- **Job:** keep hands, cloths and drips off the right-hand glass syringes, and out of the corner beside them, at the rear of a bench machine. Area to shield: 220 mm wide and 275 mm high, standing on the deck.
- **Datum:** midway between two M4 threads in the deck, 180 mm apart from left to right; heights are from the deck's top.
- **Behind:** the pumps' valves reach forward to 33.9 mm behind the thread line. The lowest point of the upper valves is 291 mm up, and these must stay in sight.
- **In front:** nest plates end 12 mm before the thread line. A 9.5 mm drain hose crosses 35 to 45 mm up and reaches 1 mm behind the line.
- **Load:** a hand leaning on the top edge while wiping, taken as 20 N backward.
- **Surroundings:** indoors, 10 to 30 °C, wiped with 70% ethanol.
- **Number:** 300 a year.

The guard is a light screen in a narrow gap, at 300 a year. Laser-cut and bent 5052 aluminium sheet, 1.9 mm thick and powder-coated, needs no tool of its own. All bends have an inner radius of one thickness.

The front wall stands 11 mm behind the screws, which leaves 10 mm to the hose. Its foot points forward under the hose, so the screws are driven from the open side.

Top and sides are folded back to a depth of 18 mm. They stiffen the flat wall and end 4.9 mm short of the valves. At 285 mm the top edge stays 6 mm below the upper valves.

The sides reach down to the deck behind the wall. A push of 20 N at the top therefore tips the guard about their rear corners, 29 mm behind the screws: 20 x 285 / 29 = 197 N, about 100 N for each M4 screw. With the foot alone, the bend would have to take that push.

The model, in CadQuery:

```python
"""Pump guard.

The origin is on the deck's top, in the middle of the wall's front face: 11 mm behind the brief's datum. +Y points to the rear.
"""

import cadquery as cq

CLEARANCE = {3: 3.4, 4: 4.5, 5: 5.5, 6: 6.6, 8: 9}
SHEET = 1.9
GUARD = (230, 18, 285)


def bay_front(size):
    """A front with a top, a foot and two sides folded from it; the sides stand on the deck."""
    half, depth, height = size[0] / 2, size[1], size[2]
    near = cq.selectors.NearestToPointSelector

    front = (
        cq.Workplane("YZ")
        .polyline([
            (-20, 0), (SHEET, 0), (SHEET, height - SHEET), (depth, height - SHEET),
            (depth, height), (0, height), (0, SHEET), (-20, SHEET),
        ])
        .close()
        .extrude(half - 2.5 * SHEET, both=True)
        .edges(near((0, 0, SHEET)) + near((0, SHEET, height - SHEET)))
        .fillet(SHEET)
        .edges(near((0, SHEET, 0)) + near((0, 0, height)))
        .fillet(2 * SHEET)
    )

    sides = (
        cq.Workplane("XY", origin=(0, 0, 2.5 * SHEET))
        .polyline([
            (-half, depth), (-half, 0), (half, 0), (half, depth),
            (half - SHEET, depth), (half - SHEET, SHEET), (SHEET - half, SHEET), (SHEET - half, depth),
        ])
        .close()
        .extrude(height - 5 * SHEET)
        .edges(near((SHEET - half, SHEET, height / 2)) + near((half - SHEET, SHEET, height / 2)))
        .fillet(SHEET)
        .edges(near((-half, 0, height / 2)) + near((half, 0, height / 2)))
        .fillet(2 * SHEET)
    )

    feet = (
        cq.Workplane("XY", origin=(0, 5 * SHEET, 0))
        .pushPoints([(SHEET / 2 - half, 0), (half - SHEET / 2, 0)])
        .box(SHEET, depth - 5 * SHEET, 2.5 * SHEET, centered=(True, False, False))
    )

    return front.union(sides).union(feet)


foot_screws = (
    cq.Workplane("XY", origin=(0, -11, 0))
    .pushPoints([(-90, 0), (90, 0)])
    .circle(CLEARANCE[4] / 2)
    .extrude(SHEET)
)

guard = bay_front(GUARD).cut(foot_screws)

result = guard
```
